Two fingers of a prosthetic hand share one pattern of fingertip, so we need 80 a year. The tip closes the finger's end, hides two cord knots and carries a rubber grip pad.

Take the glue face as datum, x toward the tip, z toward the side that grips. The bone behind ends there in a section 15.2 mm wide and 14 mm high with 5.6 mm corners. From its middle stands a tenon 6.5 mm long, 6.6 wide and 5.4 high. Cords of 0.8 mm come out of the bone at z +3.9 and −4.6 and are tied round the tenon's root. The finger must end at x 12.

The pad is 8 by 8 by 1 mm with 3 mm corners. It presses with about 2 N, and the cords don't pull on the tip. The workshop must be able to take the tip off and refit it when a cord is changed.

Taking it off for a new cord rules out a permanent joint, so the tip is held on the tenon by hot-melt, which softens again. The pocket is 6.8 by 5.6 mm and 7 mm deep: 0.1 mm a side for the glue and 0.5 mm at the end, so that the faces meet first.

Round the pocket's mouth I open a room for the knots, 2.6 mm deep, 9.8 wide and 10.9 high. It takes in both cords and leaves a rim of 2.7 mm at the sides and about 1.5 mm above and below, or 1 mm under the pad.

The pad lies in a recess with 0.2 mm round it, 0.5 mm deep at its middle and running out at the rounded end, so at least half its thickness stands out to grip. The end is rounded by 5.5 mm. With 2 N on it ABS is ample. It is printed standing on its glue face in 0.1 mm layers for a smooth end, with a support in the knot room.

CAD program (FreeCAD, mm):

```python
"""Finger cap. For index and ring finger."""

import FreeCAD as App
import Part
from FreeCAD import Vector

width = 16
height = 14
backs = (4.6,) * 3  # the opening cord runs this far behind each pin
cap = 12  # length of the tip cap

FULLNESS = 0.4  # corner radius of a digit's section over its height
WAIST = 0.8  # a segment is this much narrower at its ends
CORD_SLIT = 1.7
TENON = (6.5, 6.6, 5.4)  # carries the tip cap: long, wide, high
KNOT_ROOM = (2.6, 9.8, 4)  # round the tenon's root: deep, wide, corner
PAD_T, PAD_SUNK, PAD_CORNER = 1, 0.5, 3  # rubber grip pads
FINGER_PAD = (8, 8)


def rounded_box(size, corner, axis):
    """Centred on the origin, with its edges along the axis rounded."""
    box = Part.makeBox(*size, Vector(*size) * -0.5)
    edges = [e for e in box.Edges if abs(e.tangentAt(e.FirstParameter).dot(axis)) > 0.99]
    return box.makeFillet(corner, edges)


def pad_place():
    """Under the middle of the grip pad, on its cap."""
    return Vector(cap - 0.22 * height - FINGER_PAD[0] / 2, 0, height / 2 - PAD_SUNK)


def pad_pocket(size):
    pocket = rounded_box((size[0] + 0.4, size[1] + 0.4, PAD_T), PAD_CORNER + 0.2, Vector(0, 0, 1))
    return pocket.translated(Vector(0, 0, PAD_T / 2))


part = rounded_box((cap, width - WAIST, height), FULLNESS * height, Vector(1, 0, 0))
part = part.translated(Vector(cap / 2, 0, 0))
tip_edges = [e for e in part.Edges if e.CenterOfMass.x > cap - 0.01]
part = part.makeFillet(FULLNESS * height - 0.1, tip_edges)

tenon_wide, tenon_high = TENON[1] + 0.2, TENON[2] + 0.2
tenon_hole = Part.makeBox(TENON[0] + 0.5, tenon_wide, tenon_high, Vector(0, -tenon_wide / 2, -tenon_high / 2))
part = part.cut(tenon_hole)

knot_room = rounded_box((KNOT_ROOM[0], KNOT_ROOM[1], 2 * backs[-1] + CORD_SLIT), KNOT_ROOM[2], Vector(1, 0, 0))
part = part.cut(knot_room.translated(Vector(KNOT_ROOM[0] / 2, 0, 0)))

part = part.cut(pad_pocket(FINGER_PAD).translated(pad_place()))

result = part
Part.show(result)
```
